The angle encoder at the back of a servo motor needs a closed, removable cover. Depths run rearward from the joint; positions are (across, up) from the shaft's axis.
- Joint: 40 mm square face with a round trench 37.0 mm across its floor and 1.8 deep, holding a 1 mm gasket, 36.2 by 31.8.
- Two M2.5x25 screws at ±(17, 12); their threads start 3.5 mm ahead of the joint.
- Two screw heads, 4.5 across and 2.5 high, stay on the joint at ±(14.5, 16.3).
- A steel cup, 32.2 across and 16 long, is bonded inside, round the encoder, its closed end 18.5 back.
- A cable cap sits on top, centred 9.5 back and 0.6 across, turned 30°. Its M2 screws lie 7.3 either side of its centre and enter 3.2 mm. A 6.2x3.8 plug passes down 11.6 back, at -0.6 across.
- M4 drivers pass at ±(-16.3, 16.3).
- IP65, 98 °C. Room: 30 mm back. Yearly: 50,000.

A rigid, watertight cover with threads for a cable cap suits an A380 die casting at this volume. It is 20.5 mm long with a 2 mm end wall.

A lip 1 mm high enters the trench. It locates the cover and presses the gasket from 1.0 to 0.8 mm. The round room starts at 34 mm and its 2° draft narrows it to about 32.6 mm, which leaves 0.2 mm round the steel cup.

Pockets 5 mm wide clear the two heads on the joint, so those screws stay tight when the cover comes off. The cover's own screw heads sink into recesses 2.8 mm deep. Two corners are grooved for the M4 drivers.

The cable cap stands on a seat 2 mm high. Its blind M2 holes are about 5.1 mm deep with their points. Without the seat the metal there would be only 4 to 5 mm thick, and they would break into the room. A slide in the die forms this seat. The plug's window is 8 x 5.6 mm below its lead-in.

The part in FreeCAD (millimetres):

```python
"""Encoder cover. Its joint with the motor's end shield lies at z = -58.5, and depths from there run toward -z; x is across and y up, from the shaft's axis. Stations are values of z."""

import math
import FreeCAD as App
import Part
from FreeCAD import Vector

side = 40
corner_r = 3
groove_wall, groove_r = 12.4, 4.5
housing_l, shield_t, cover_l = 55, 3.5, 20.5
housing_z = -housing_l
shield_z = housing_z - shield_t
cover_z = shield_z - cover_l
lead_in = 0.4
metric = {2: (0.4, 1.6, 2.2), 2.5: (0.45, 2.05, 2.7), 3: (0.5, 2.5, 3.4)}
shield_screw_at, cover_screw_at = (14.5, 16.3), (17, 12)
shield_flare = 0.5
magnet_face_z, sensor_gap, chip = -65, 1, (4.4, 5, 1)
board_t = 1
board_z = magnet_face_z - sensor_gap - chip[2]
socket_size = (7, 5.35, 4.2)
socket_x = -0.6
cover_draft, cover_edge_r, seam_chamfer = 0.6, 1.5, 0.3
screw_recess_d, screw_recess_depth, recess_edge_r = 5.6, 2.8, 0.4
cover_bore, cover_end_t, cover_core_draft, lip_d, lip_h = 34, 2, 2, 37, 1
head_pocket_d, head_pocket_depth = 5, 10
seat_h, seat_rear, seat_edge_r = 2, 0.8, 0.5
lead_window, lead_window_z = (8, 5.6, 1.5), board_z - board_t - socket_size[2] / 2  # over the socket, and wider than its plug
seat_tap_l, seat_drill_l = 3.8, 4.8
cap_draft = 3
base_corner_r = 0.9
encoder_cap_z, encoder_cap_y, encoder_cap_turn, encoder_screw_y = -68, 0.6, 30, 7.3
encoder_base = [(10.3, 5.5), (6.6, 10.3), (-6, 10.3), (-9, 4.3)]
DOWN = Vector(0, 0, -1)
encoder_seat = App.Placement(
    Vector(encoder_cap_y, side / 2 + seat_h, encoder_cap_z),
    App.Rotation(Vector(0, 0, 1), Vector(1, 0, 0), Vector(0, 1, 0), "ZXY") * App.Rotation(Vector(0, 0, 1), encoder_cap_turn))
lead_hole_place = App.Placement(Vector(socket_x, side / 2 + seat_h, lead_window_z), App.Rotation(Vector(1, 0, 0), 90))
encoder_screws = [(0, -encoder_screw_y), (0, encoder_screw_y)]


def opposite(at):
    return [at, (-at[0], -at[1])]


def both_sides(half):
    return half + [(x, -y) for x, y in reversed(half)]


def draft(depth, angle):
    return depth * math.tan(math.radians(angle))


def rounded(corners, z, inset=0):
    """A closed wire from counterclockwise (x, y, radius) corners; the radius is negative in a hollow corner and 0 in a sharp one."""
    runs = []
    for i, (x, y, r) in enumerate(corners):
        x0, y0, _ = corners[i - 1]
        x1, y1, _ = corners[(i + 1) % len(corners)]
        corner = Vector(x, y, z)
        n0 = Vector(y - y0, x0 - x, 0).normalize()
        n1 = Vector(y1 - y, x - x1, 0).normalize()
        middle = (n0 + n1).normalize()
        if r:
            centre = corner - middle * (r / middle.dot(n0))
            runs.append([centre + n * (r - inset) for n in (n0, middle, n1)])
        else:
            runs.append([corner - middle * (inset / middle.dot(n0))])
    edges = []
    for i, run in enumerate(runs):
        edges.append(Part.LineSegment(runs[i - 1][-1], run[0]).toShape())
        if len(run) == 3:
            edges.append(Part.Arc(*run).toShape())
    return Part.Wire(edges)


def frame_outline(z, wall, inset=0):
    """The square section at a station, with the two bolt grooves."""
    half = [(side / 2, side / 2, corner_r), (-wall, side / 2, 0), (-wall, wall, -groove_r), (-side / 2, wall, 0)]
    return rounded(half + [(-x, -y, r) for x, y, r in half], z, inset)


def slot(x, y, z, length, r):
    """A slot along x, with the length between the centres of its ends."""
    x0, x1 = x - length / 2, x + length / 2
    return Part.Wire([
        Part.Arc(Vector(x1, y - r, z), Vector(x1 + r, y, z), Vector(x1, y + r, z)).toShape(),
        Part.LineSegment(Vector(x1, y + r, z), Vector(x0, y + r, z)).toShape(),
        Part.Arc(Vector(x0, y + r, z), Vector(x0 - r, y, z), Vector(x0, y - r, z)).toShape(),
        Part.LineSegment(Vector(x0, y - r, z), Vector(x1, y - r, z)).toShape(),
    ])


def drill_point(d):
    return d / 2 * math.tan(math.radians(20))


def drilled(place, d, depth, thread_l):
    """A blind hole down the place's z: the thread at its major diameter, then the tap drill with its point."""
    drill = metric[d][1]
    hole = Part.makeCylinder(d / 2, thread_l, Vector(0, 0, 0), DOWN).multiFuse([
        Part.makeCylinder(drill / 2, depth, Vector(0, 0, 0), DOWN),
        Part.makeCone(drill / 2, 0, drill_point(drill), Vector(0, 0, -depth), DOWN),
    ]).removeSplitter()
    return hole.transformed(place.toMatrix())


def cover_seat():
    """The octagonal seat of the encoder cap, between the cover's two ends."""
    outline = [(x - seat_rear * (x < 0), y, base_corner_r) for x, y in both_sides(encoder_base)]
    seat = Part.makeLoft([rounded(outline, -2 * seat_h), rounded(outline, 0, draft(2 * seat_h, cap_draft))], True, True)
    seat = seat.transformed(encoder_seat.toMatrix())
    top = side / 2 + seat_h
    ends = Part.makeBox(side, top, cover_l, Vector(-side / 2, 0, cover_z))
    ends = ends.makeFillet(seat_edge_r, [e for e in ends.Edges if (e.CenterOfMass - Vector(0, top, cover_z)).Length < 0.01])
    return seat.common(ends)


def cover_room():
    """What the core forms: the round room and the pockets over the end shield's screws."""
    depth = cover_l + lip_h - cover_end_t
    top = shield_z + lip_h
    room = Part.makeCone(cover_bore / 2, cover_bore / 2 - draft(depth, cover_core_draft), depth, Vector(0, 0, top), DOWN)
    room = room.makeFillet(1.5, [e for e in room.Edges if e.CenterOfMass.z < top - depth + 0.01])
    pocket_r = head_pocket_d / 2
    pocket_end_r = pocket_r - draft(head_pocket_depth, 1.5 * cover_core_draft)
    pockets = [Part.makeCone(pocket_r, pocket_end_r, head_pocket_depth, Vector(x, y, shield_z), DOWN) for x, y in opposite(shield_screw_at)]
    return room.multiFuse(pockets)


def lead_hole():
    """The window for the board plug, with its lead-in."""
    x, y, r = lead_window[0] / 2, lead_window[1] / 2, lead_window[2]
    window = [(x, y, r), (-x, y, r), (-x, -y, r), (x, -y, r)]
    sections = [rounded(window, depth, -grown) for depth, grown in ((-0.1, lead_in), (lead_in - 0.1, 0), (8, -draft(8, cap_draft)))]
    return Part.makeLoft(sections, True, True).transformed(lead_hole_place.toMatrix())


def cover_skin():
    wall = groove_wall + shield_flare
    skin = Part.makeLoft([frame_outline(shield_z, wall), frame_outline(cover_z, wall, draft(cover_l, cover_draft))], True, True)
    groove_edges = []
    for e in skin.Edges:
        c = e.CenterOfMass
        if e.BoundBox.ZLength > cover_l - 1 and c.x * c.y < 0 and max(abs(c.x), abs(c.y)) > side / 2 - 1:
            groove_edges.append(e)
    end_edges = [e for e in skin.Edges if e.CenterOfMass.z < cover_z + 0.01]
    skin = skin.makeFillet(cover_edge_r, groove_edges + end_edges)
    skin = skin.makeChamfer(seam_chamfer, [e for e in skin.Edges if e.CenterOfMass.z > shield_z - 0.01])
    # Recesses for the screws' heads, open to the sides
    recess_r = screw_recess_d / 2 + 0.2
    for x, y in opposite(cover_screw_at):
        slot_x = x * (1 + screw_recess_d / 2 / abs(x))
        skin = skin.cut(Part.makeLoft([
            slot(slot_x, y, cover_z, screw_recess_d, recess_r),
            slot(slot_x, y, cover_z + screw_recess_depth, screw_recess_d, recess_r - draft(screw_recess_depth, 4)),
        ], True, True))
    rims = []
    for e in skin.Edges:
        c = e.CenterOfMass
        if c.x * c.y > 0 and abs(c.x) > side / 2 - 1 and abs(abs(c.y) - cover_screw_at[1]) < recess_r + 0.1 and c.z < cover_z + screw_recess_depth + 0.1:
            rims.append(e)
    skin = skin.makeFillet(recess_edge_r, rims)
    # Lip that locates it and presses the gasket
    lip = Part.makeCone(lip_d / 2, (lip_d - 0.3) / 2, lip_h, Vector(0, 0, shield_z))
    return skin.fuse(cover_seat()).removeSplitter().fuse(lip).removeSplitter()


cover = cover_skin()
cover = cover.cut(cover_room())
cover = cover.cut(lead_hole())
for x, y in opposite(cover_screw_at):
    cover = cover.cut(Part.makeCylinder(metric[2.5][2] / 2, cover_l, Vector(x, y, cover_z)))
for x, y in encoder_screws:
    cover = cover.cut(drilled(encoder_seat * App.Placement(Vector(x, y, 0), App.Rotation()), 2, seat_drill_l, seat_tap_l))

result = cover.removeSplitter()
Part.show(result)
```
